- Joins a monitor's tilt joint to its landscape-to-portrait joint.
- Datum: the tilt axis. It straddles a cast block 22 mm wide, with a friction disc, 22 mm across and 3 mm thick, on each side. An M8 cross bolt, with disc springs under its head, squeezes the stack with 2,460 N; its nut must be captive and needs a 10.5 mm hole.
- In front, a third disc lies against a face 20 mm ahead of the datum. A hexagon on its back, 11 mm across flats and 2.3 mm long, must stop it turning. An 8 mm rivet passes through its centre.
- Behind that face stand two disc springs, 18 mm across, pressing with 1,230 N. The disc's hexagon must not touch them.
- The screen's weight puts 5.5 N·m on the tilt axis.
- The side discs rub on this part, so its surface must be smooth and wear evenly.
- 100,000 a year.

A U of sheet steel has the one property a casting lacks here: its legs can flex a little, so the bolt keeps them flat on the discs as these wear. I press it from 2.5 mm S355MC, a cold-forming grade, in a progressive die, with both bends at a 2.5 mm inside radius.

The legs stand 28 mm apart inside, for the block and two discs. They are 32 mm wide and rounded, so the 22 mm discs are fully backed. One leg has a 10.5 mm hole for a weld nut, the other an 8.4 mm hole for the bolt.

The web has a hexagonal hole, 11 mm across flats, that keys the front disc. The thickness matters: at 2.5 mm the 2.3 mm key stays inside the web and clear of the springs. The front spring's 18 mm rim stands on solid metal, as the hexagon is only 12.7 mm across corners.

After the nut is welded on, the yoke gets a thin e-coat; thick powder would wear unevenly under the discs.

The model, in CadQuery:

```python
"""Tilt yoke.

The origin is the middle of the web's front face. Z points back to the tilt axis, which runs along Y at z = 20.
"""

from math import sqrt

import cadquery as cq

BLOCK_Y = 11
DISC_T = 3
KEY_FLATS = 11
YOKE_T, YOKE_R, YOKE_WEB = 2.5, 16, 17.5
YOKE_HOLES = (10.5, 8.4)  # for weld nut and bolt

INSIDE_Y = 2 * (BLOCK_Y + DISC_T)
HOLE_Z = YOKE_WEB + YOKE_T
HEIGHT = HOLE_Z + YOKE_R

# Space between the legs, with the inner bend radii
inside = (
    cq.Workplane("XY", origin=(0, 0, YOKE_T))
    .box(2 * YOKE_R, INSIDE_Y, HEIGHT, centered=(True, True, False))
    .edges("|X and <Z")
    .fillet(YOKE_T)
)

# Folded sheet with rounded leg ends
yoke = (
    cq.Workplane("XY")
    .box(2 * YOKE_R, INSIDE_Y + 2 * YOKE_T, HEIGHT, centered=(True, True, False))
    .edges("|X and <Z")
    .fillet(2 * YOKE_T)
    .cut(inside)
    .edges("|Y and >Z")
    .fillet(YOKE_R - 1)
)

# Hexagonal key hole in the base
key = cq.Workplane("XY").polygon(6, 2 * KEY_FLATS / sqrt(3)).extrude(YOKE_T)
yoke = yoke.cut(key)

# One hole in each leg
for side, d in zip((1, -1), YOKE_HOLES):
    hole = cq.Workplane("XZ", origin=(0, 0, HOLE_Z)).circle(d / 2).extrude(side * 30)
    yoke = yoke.cut(hole)

result = yoke
```
